Keep mud and salt water out of a bike pedal's inboard bush, and its grease in. The seat is a round recess in the aluminium body. From its floor at zero it is 17 mm across for the first 1.2 mm, then 16 mm out to the open mouth at 3 mm, which has a 0.3 mm chamfer. The bush's end face is level with the floor.

Through the middle runs a ground, chromed steel shaft of 11.96 mm, cylindrical as far as the mouth. Beyond the mouth it swells, so nothing may rub there. The body turns round the shaft at about 100 turns a minute, and the rider must hardly feel the drag. The shaft is pushed in from the mouth side after the seal is fitted; its slim leading end widens gently to 11.3 mm, then to full size over 2 mm. There is no pressure, only splash and grit from outside. The seal must stay in its seat without any added part. 100,000 a year.

At 100 turns a minute the rubbing speed is only about 63 mm/s, so a light rubber lip with no spring or metal case is enough. Nitrile stands the grease and is compression moulded in one piece.

The rim is 16.5 mm in a 16 mm seat, so it is squeezed all round. A 17.2 mm bead, 1 mm wide, catches in the wider groove at the floor and stops the seal from creeping out.

The lip leans toward the open mouth, so grit is turned away and not drawn under it. It is 11.6 mm across when free, 0.36 mm less than the 11.96 mm shaft. The squeezed rim and bead close it by some 0.2 to 0.5 mm more, so the shaft stretches it by about 0.6 to 0.9 mm. By a rough sum it then presses with some 4 N all round; at a friction of 0.5 and a radius of 6 mm that is a drag of 4 × 0.5 × 6 = 12 N mm, which a foot hardly feels. It ends in a flat 0.3 mm wide, which moulds more reliably than a knife edge, and stops 0.2 mm inside the mouth, so it runs on the cylindrical part of the shaft. A hollow between lip and rim gives the lip room to flex and takes up part of the rim's squeeze.

CAD program (CadQuery, mm):

```python
"""Lip seal. The rim is squeezed in its seat and its bead catches in the groove; the lip leans toward the open mouth."""

import cadquery as cq

SEAL_D, SEAL_W, LIP_D = 16, 3, 11.6
SEAL_GRIP, GROOVE_D, GROOVE_W = 0.5, 17, 1.2
LEAD = 0.3


def turned(points):
    """A solid of revolution from (radius, height) corners."""
    return cq.Workplane("XZ").polyline(points).close().revolve(360, (0, 0, 0), (0, 1, 0))


rim, lip, bead, heel = (SEAL_D + SEAL_GRIP) / 2, LIP_D / 2, GROOVE_D / 2 + 0.1, GROOVE_W - 0.2

result = turned([(lip + 0.7, 0), (bead - LEAD, 0), (bead, LEAD), (bead, heel), (rim, heel), (rim, SEAL_W), (rim - 0.85, SEAL_W),
                 (rim - 1.1, SEAL_W / 2), (lip + 0.7, SEAL_W - 0.2), (lip, SEAL_W - 0.2), (lip, SEAL_W - 0.5), (lip + 0.7, heel)])
```
